This lid covers a mower's control box and carries its switches. Zero is the box's front wall, its middle plane and its top flange; sizes in mm.

- Side walls at 190 to each side. Beyond 165 the rim falls outward at 32 degrees.
- The back wall, 198 behind the front, turns forward at 45 degrees from 57 below the flange.
- A 3 mm foam seal lies on the rim and is squeezed to 2.
- M5 screws 90 to each side: two 15 behind the front, two 15 up the sloping back.
- Stop button (22 mm) 55 back, 25 left. Key switch (22 mm) 55 back, 85 right. Beacon (M10) 55 back, 118 left. Aerial (M10) 98 back, 150 left.
- Hard slaps on the button, rain and jet washing.

Water decides the shape. The lid is one 2 mm S235 sheet, laser-cut and bent: a flat top for the switches, a back at 45 degrees and a bevel down each side. All four faces follow the rim below at 2 mm, and squeeze the foam to that. Only the side walls' edges are cut square: under the bevels the gap grows from 2 mm at their outer corner to 3.1 mm at the inner one, so there the foam seals along the outer corner.

Where back and bevels meet, the blank has open seams of about 2 mm. They are welded shut, since rain would otherwise run in at the corners. The bevels reach 198 mm from the middle, 8 mm past the side walls, so drips fall clear of the seal.

The folds also stiffen the 332 mm wide top against slaps on the stop button. Switch holes are 22.4 mm, and those for beacon and aerial 11 mm. The four screw holes are 5.5 mm, clear for M5.

CAD program (CadQuery, mm):

```python
"""Console lid, drawn in the mower's axes: x forward, y to the left, z up. The brief's zero lies at x = 790, y = 0, z = 951."""

import math
import cadquery as cq


def polar(radius, degrees, centre=(0, 0)):
    return centre[0] + radius * math.cos(math.radians(degrees)), centre[1] + radius * math.sin(math.radians(degrees))


def heading(a, b):
    return math.degrees(math.atan2(b[1] - a[1], b[0] - a[0]))


def along(a, b, run, aside=0):
    """The point that lies run from a toward b, and aside to the left of that line."""
    return polar(aside, heading(a, b) + 90, polar(run, heading(a, b), a))


CLEAR = {4: 4.5, 5: 5.5, 6: 6.6, 8: 9, 10: 11, 12: 13.5, 14: 15.5, 16: 17.5}  # ISO 273 clearance holes
PANEL_HOLE = 22.4
SKIN_T = 2
CONSOLE_X = (592, 790)
CONSOLE_TOP = 955
CONSOLE_KNEE = 894
LID_Y = (166, 198)
LID_DROP = 20
LID_SCREW = 15
LID_SCREW_Y = 90
LID_GAP = 2
LID_SEAM = 2
STOP_AT, BEACON_AT, KEY_AT, AERIAL_AT = (735, 25), (735, 118), (735, -85), (692, 150)


def mirrored(half):
    """A whole outline from its half at positive x."""
    return [*half, *[(-p[0], *p[1:]) for p in reversed(half)]]


def setback(degrees):
    """How far a bend of that angle reaches from the sharp outer edge into each flat; its inner radius is SKIN_T."""
    return 2 * SKIN_T * math.tan(math.radians(degrees / 2))


def on_slope(z, lift=0):
    """The point at that height on the console's back, which slopes at 45 degrees, or on a sheet that lies on it."""
    return CONSOLE_X[0] + z - CONSOLE_KNEE - lift * math.sqrt(2), z


def on_bevel(y):
    """The height of the lid's bevel at y."""
    return CONSOLE_TOP - (y - LID_Y[0]) * LID_DROP / (LID_Y[1] - LID_Y[0])


(flat, rim), top, eaves, front = LID_Y, CONSOLE_TOP, CONSOLE_TOP - LID_DROP, CONSOLE_X[1] + SKIN_T
relief = flat + 6
ridge, hip, shoulder, foot = (on_slope(z, SKIN_T + LID_GAP) for z in (top, on_bevel(relief), eaves, CONSOLE_KNEE + 3))

slope_angle = 45
bevel_angle = math.degrees(math.atan2(LID_DROP, rim - flat))
slope_back, bevel_back = setback(slope_angle), setback(bevel_angle)

# Top, with the screws at the front and the holes for the panel's parts
top_outline = mirrored([
    (flat - 3 + slope_back, ridge[0] + slope_back),
    (flat - bevel_back, ridge[0] + 3 - bevel_back),
    (flat - bevel_back, front),
])
top_sheet = (
    cq.Workplane("XY", origin=(0, 0, top))
    .polyline([(x, y) for y, x in top_outline]).close()
    .extrude(-SKIN_T)
    .pushPoints([(CONSOLE_X[1] - LID_SCREW, y) for y in (-LID_SCREW_Y, LID_SCREW_Y)])
    .hole(CLEAR[5], SKIN_T)
    .pushPoints([STOP_AT, KEY_AT])
    .hole(PANEL_HOLE, SKIN_T)
    .pushPoints([BEACON_AT, AERIAL_AT])
    .hole(CLEAR[10], SKIN_T)
)

# Back slope: local x runs to the left, local y down the slope from the ridge
hip_run = math.dist(ridge, hip)
screw = along(on_slope(CONSOLE_KNEE), on_slope(top), LID_SCREW, SKIN_T + LID_GAP)
back_sheet = (
    cq.Workplane(cq.Plane(origin=(ridge[0], 0, top), xDir=(0, 1, 0), normal=(-1, 0, 1)))
    .polyline(mirrored([
        (flat - 3 + (relief - LID_SEAM - flat + 3) * slope_back / hip_run, slope_back),
        (relief - LID_SEAM, hip_run),
        (rim - LID_SEAM, math.dist(ridge, shoulder)),
        (rim - LID_SEAM, math.dist(ridge, foot)),
    ])).close()
    .extrude(-SKIN_T)
    .pushPoints([(y, math.dist(ridge, screw)) for y in (-LID_SCREW_Y, LID_SCREW_Y)])
    .hole(CLEAR[5], SKIN_T)
)
back_bend = (
    cq.Workplane("YZ", origin=(ridge[0] + slope_back, 0, top))
    .moveTo(0, -SKIN_T / 2)
    .rect(2 * (flat - 3 + slope_back), SKIN_T)
    .revolve(slope_angle, (0, -2 * SKIN_T), (-1, -2 * SKIN_T))
)

# Left bevel: local x runs forward, local y down the bevel from its upper edge
relief_run = math.hypot(relief - flat, top - on_bevel(relief))
bevel_start = ridge[0] + 3 + (hip[0] + LID_SEAM - ridge[0] - 3) * bevel_back / relief_run
bevel_sheet = (
    cq.Workplane(cq.Plane(origin=(0, flat, top), xDir=(1, 0, 0), normal=(0, LID_DROP, rim - flat)))
    .polyline([
        (bevel_start, bevel_back),
        (front, bevel_back),
        (front, math.hypot(rim - flat, LID_DROP)),
        (shoulder[0] + LID_SEAM, math.hypot(rim - flat, LID_DROP)),
        (hip[0] + LID_SEAM, relief_run),
    ]).close()
    .extrude(-SKIN_T)
)
bevel_bend = (
    cq.Workplane("XZ", origin=(0, flat - bevel_back, top))
    .moveTo((bevel_start + front) / 2, -SKIN_T / 2)
    .rect(front - bevel_start, SKIN_T)
    .revolve(bevel_angle, (0, -2 * SKIN_T), (-1, -2 * SKIN_T))
)
bevel = bevel_sheet.union(bevel_bend)

lid = (
    top_sheet
    .union(back_bend)
    .union(back_sheet)
    .union(bevel)
    .union(bevel.mirror("XZ"))
)

result = lid
```
